Rear half of a 14.2 mm ball that forms a toy robot's head. This is the half that gets driven. All positions are in mm from the ball's centre.

A lever behind the head has a 2.2 square, 2.6 long, that enters from the ball's rear, followed by a 2.0 round axle that runs on through this half and the neck. With the key forced and the head held, the lever puts 55 N·mm on the square at mid-roll, and more near the ends. The neck's eye is 4.4 across and reaches 2.0 behind the centre, on a 3.6 post from below. The head rolls 12 degrees each way about the axle.

The front half has a round recess in its rim, 10.8 across and 1.6 deep. The two halves must hold each other without screws or glue. Glossy outside. We make 500,000 a year.

The torque decides the rear. A round axle alone would have to carry 55 N·mm by grip, so the ball has a square pocket, 2.35 mm wide and 2.8 mm deep, for the lever's square. Ahead of it, a ribbed hole grips the axle over about 2 mm and only has to keep the lever from pulling out.

That hole lies in a 4.8 mm boss which ends 2.2 mm from the centre, 0.2 mm short of the neck's eye.

At the rim, a lip 11.0 mm outside and 1.2 mm thick stands 1.4 mm forward. It presses into the 10.8 mm recess with 0.2 mm of interference, and a small chamfer starts it.

The post swings in an opening 8 mm wide in the underside, with room left at 12 degrees. The piece is ABS, for gloss, from a two-plate mould parted at the rim. So that it draws, the opening runs out through the lip at its full 8 mm, and only its rear corners are rounded. Front corners rounded alike would narrow it to 7.7 mm at the lip's tip, and each end of the lip would hook 0.16 mm over the core.

The part in build123d (millimetres):

```python
"""Head back, about the ball's centre, with z forward and y up: the rear is at -z, the underside at -y."""

from build123d import *

DRAFT = 1
PLAY = 0.2  # between the boss and the neck's eye, on each side of the neck's post, and past the end of the lever's square
GRIP = 0.02  # the round hole is so much smaller than the axle
RIB_GRIP, RIB_D = 0.2, 0.4  # ribs in the axle's hole still grip where the hole comes out large
SOCKET_SLACK, SLOT_GRIP = 0.3, 0.06  # for slotted sockets, of which this part has none
HEAD_D = 14.2
HEAD_WALL, LIP_T, LIP_H = 2.8, 1.2, 1.4
NECK_D = 3.6
NECK_EYE_L = 4
NECK_SLOT_W = 8
AXLE_D, AXLE_SQUARE, AXLE_SQUARE_L, AXLE_SQUARE_PLAY, HEAD_BOSS_D = 2, 2.2, 2.6, 0.15, 4.8


def level(z):
    return Plane.XY.offset(z)


def round_bar(d, z0, z1, lead=(0, 0)):
    """A cylinder on the z axis, with a chamfer at its lower and upper end."""
    r = d / 2
    corners = [(0, z0), (r - lead[0], z0), (r, z0 + lead[0]), (r, z1 - lead[1]), (r - lead[1], z1), (0, z1)]
    with BuildPart(mode=Mode.PRIVATE) as bar:
        with BuildSketch(Plane.XZ):
            Polygon(*dict.fromkeys(corners), align=None)
        revolve(axis=Axis.Z)
    return bar.part


def socket(peg_d, depth, slotted=False):
    """The room of a hole that goes down from z = 0, with ribs that a round peg crushes; a slotted one leaves the peg free along x."""
    with BuildPart(mode=Mode.PRIVATE) as room:
        with BuildSketch():
            if slotted:
                SlotCenterToCenter(SOCKET_SLACK, peg_d - SLOT_GRIP)
            else:
                Circle((peg_d - GRIP) / 2)
            with PolarLocations((peg_d - RIB_GRIP + RIB_D) / 2, 2 if slotted else 3, start_angle=90):
                Circle(RIB_D / 2, mode=Mode.SUBTRACT)
        extrude(amount=-depth)
    return room.part


def head_half():
    """A hollow half ball above z = 0, with the boss that lies against the neck's eye."""
    with BuildPart(mode=Mode.PRIVATE) as half:
        Sphere(HEAD_D / 2, arc_size1=0, align=None)
        Sphere(HEAD_D / 2 - HEAD_WALL, mode=Mode.SUBTRACT)
        with BuildSketch(level(NECK_EYE_L / 2 + PLAY)):
            Circle(HEAD_BOSS_D / 2)
        extrude(amount=HEAD_D / 2 - NECK_EYE_L / 2 - HEAD_WALL + PLAY, taper=-DRAFT)
    return half.part


def neck_slot():
    """The opening in which the neck post swings. It leaves the lip at full width, so that the core draws."""
    with BuildPart(mode=Mode.PRIVATE) as slot:
        with BuildSketch(Plane.XZ.offset(HEAD_BOSS_D / 2 + 0.5)):
            RectangleRounded(NECK_SLOT_W, NECK_D + 2 * PLAY, 1.2)
            Rectangle(NECK_SLOT_W, NECK_D / 2 + PLAY, align=(Align.CENTER, Align.MIN))  # square corners in front
        extrude(amount=HEAD_D / 2)
    return slot.part


with BuildPart() as head:
    with Locations(Rot(0, 180, 0)):
        add(head_half())
    add(round_bar(2 * (HEAD_D / 2 - HEAD_WALL + LIP_T), 0, LIP_H, (0, 0.15)))
    add(round_bar(HEAD_D - 2 * HEAD_WALL, 0, LIP_H), mode=Mode.SUBTRACT)
    add(socket(AXLE_D, HEAD_D / 2), mode=Mode.SUBTRACT)
    with BuildSketch(level(-HEAD_D / 2)):
        Rectangle(AXLE_SQUARE + AXLE_SQUARE_PLAY, AXLE_SQUARE + AXLE_SQUARE_PLAY)
    extrude(amount=AXLE_SQUARE_L + PLAY, mode=Mode.SUBTRACT)
    add(neck_slot(), mode=Mode.SUBTRACT)

result = head.part
```
